A rotating weight that balances the orbiting scroll of a small compressor at up to 8,000 rpm.

- It sits on a drive bush of 24.99 mm diameter and turns with it. The bush's lower end is height 0.
- The shaft's axis lies 4.5 mm from the bush's axis. The weight belongs on the shaft's side.
- Moment needed about the shaft's axis: about 1,800 g mm.
- The chamber is round, 31.5 mm in radius about the shaft's axis.
- Below, the bush stands on the shaft's collar, which is 35 mm across, centred on the shaft, and ends at height 0. Round the collar, a circlip reaches up to height -1.
- Above, the scroll has a 40 mm boss, centred on the bush, that starts at height 8. The scroll's plate starts at 16.65.
- Oil mist, up to 130 °C. 300,000 a year.

The room is tight, so the weight must be dense and fill it. Sintered steel does both, and pressing gives the stepped shape without machining; only the bore is ground, 0.03 mm tight on the bush.

The shape has two levels. A web 7.5 mm thick passes under the scroll's boss with 0.5 mm to spare. Outside the boss a rim rises to 16 mm, 0.7 mm clear of it all round and 0.65 mm below the plate. The outer edge follows the chamber at 30.8 mm radius, 0.7 mm from its wall. All walls are straight, so each level needs only its own lower punch.

On the far side only a 4 mm ring remains round the bush, since metal there works against the balance. At 6.9 g/cm³ the moment is about 1,800 g mm, and the pull at 8,000 rpm is 0.0018 × 838² = 1.26 kN.

CAD program (OpenSCAD, mm):

```openscad
// Counterweight. The bush's lower end, height 0, is at z = 96; its axis is at x = y = 0 and the shaft's at x = -4.5.

$fn = 96;

PRESS = 0.03;
JOINT_1 = 112;
CRANK_R = 31.5; // room for the counterweight
ORBIT = 4.5;
NEEDLE = [25, 32, 12];
NEEDLE_Z = 104;
NEEDLE_BOSS = 40;
COLLAR_Z = 96;
BUSH_D = NEEDLE[0] - 0.01;
WEIGHT_R = CRANK_R - 0.7;
WEIGHT_X = -5.5;
WEIGHT_Z = JOINT_1;
WEB_Z = NEEDLE_Z - 0.5;
FILLET = 1.5;

height = WEIGHT_Z - COLLAR_Z;
eps = 0.01;

module segment() {
    intersection() {
        translate([-ORBIT, 0])
            circle(r = WEIGHT_R, $fn = 192);
        translate([WEIGHT_X - 2 * WEIGHT_R, -2 * WEIGHT_R])
            square([2 * WEIGHT_R, 4 * WEIGHT_R]);
    }
}

// The counterweight's web and its rim, about the bush's axis.
module profile() {
    offset(r = -FILLET) offset(delta = FILLET) {
        offset(r = FILLET) offset(delta = -FILLET)
            segment();
        circle(d = BUSH_D + 8);
    }
}

module bore() {
    translate([0, 0, COLLAR_Z - eps])
        cylinder(d = BUSH_D - PRESS, h = height + 2 * eps);
}

module boss_room() {
    translate([0, 0, WEB_Z])
        cylinder(r = NEEDLE_BOSS / 2 + 0.7, h = WEIGHT_Z - WEB_Z + eps, $fn = 192);
}

difference() {
    translate([0, 0, COLLAR_Z])
        linear_extrude(height = height)
            profile();
    bore();
    boss_room();
}
```
